This piece turns a shaft's rotation into the push and pull of a link, which swings a toy's arm. We need 50,000 a year.

Taking the shaft's axis as the datum:
- The shaft ends in a 2.1 mm square, its corners rounded to 2.85 mm across, with 1.2 mm of length for this piece. The rest of the square is riveted over.
- The link's pin is 5.5 mm from the axis, on a line parallel to two sides of the square. Its spigot is 2.5 mm in diameter, and it too is riveted, over a 1.2 mm grip.
- The shaft gives up to 75 mN·m. With the arm held, the link can pull with up to 165 N, its middle 2.6 mm off this piece's face.
- The end of another shaft, 2 mm thick, stands 10.5 mm from the axis, in the plane in which this piece turns.

Everything here lies in one plane, so a flat blank is enough: cold-rolled dual-phase steel strip that yields at 700 MPa or more, 1.2 mm thick to suit both grips, pierced and blanked in one tool. Piercing both holes together fixes the 5.5 mm throw and the angle between the square and the pin.

The outline is a plain slot shape, 6 mm wide with round ends. Its far end sweeps a radius of 8.5 mm and passes the neighbouring shaft with 1 mm to spare.

The pin's hole, of 2.56 mm, leaves 1.7 mm of metal on each side. At 165 N that is 165/(2 x 1.72 x 1.2) = 40 MPa of pull. The offset bends the strip too: 165 x 3.2/1.44 = 370 MPa over its full width, and more at the holes. Beside the square hole 3.86 mm of width is left, which makes 165 x 3.2/(3.86 x 1.44/6) = 570 MPa; beside the pin's hole it is 3.44 mm, and up to 640 MPa, which with the pull makes 640 + 40 = 680 MPa. S355 yields at 355 MPa, so a piece of it might stay bent from about 90 N on, and would miss the 165 N. The dual-phase strip yields at 700 MPa or more, and holds. That is 3% to spare at the surface; to fold the strip right through takes half as much bending again. This is still to be tested. With a tensile strength of about 980 MPa the strip is nearly twice as hard to pierce as S355, so the punches are of high-speed steel. The square hole is 2.14 mm, close on the shaft, with 0.15 mm corners that spare the punch. Once the shaft's end is riveted over, the remaining play is taken up.

The model, in OpenSCAD:

```openscad
// Right crank.

$fn = 96;

SQUARE = 2.1;
RIGHT_THROW = 5.5;
LEVER_EYE = 3;
LINK_T = 1.2;  // dual-phase steel strip, yield 700 MPa or more: a pull of 165 N makes 680 beside the pin's hole
PIN_D = 2.5;

eps = 0.01;

module rounded_square(size, radius) {
    offset(r = radius)
        square(size - 2 * radius, center = true);
}

// From a boss at the origin along x to the hole for a pin.
module arm_blank(length, boss) {
    difference() {
        hull() {
            circle(boss);
            translate([length, 0])
                circle(LEVER_EYE);
        }
        translate([length, 0])
            circle(PIN_D / 2 + 0.03);
    }
}

module crank(throw) {
    difference() {
        linear_extrude(LINK_T)
            arm_blank(throw, LEVER_EYE);
        translate([0, 0, -eps])
            linear_extrude(LINK_T + 2 * eps)
                rounded_square(SQUARE + 0.04, 0.15);
    }
}

crank(RIGHT_THROW);
```
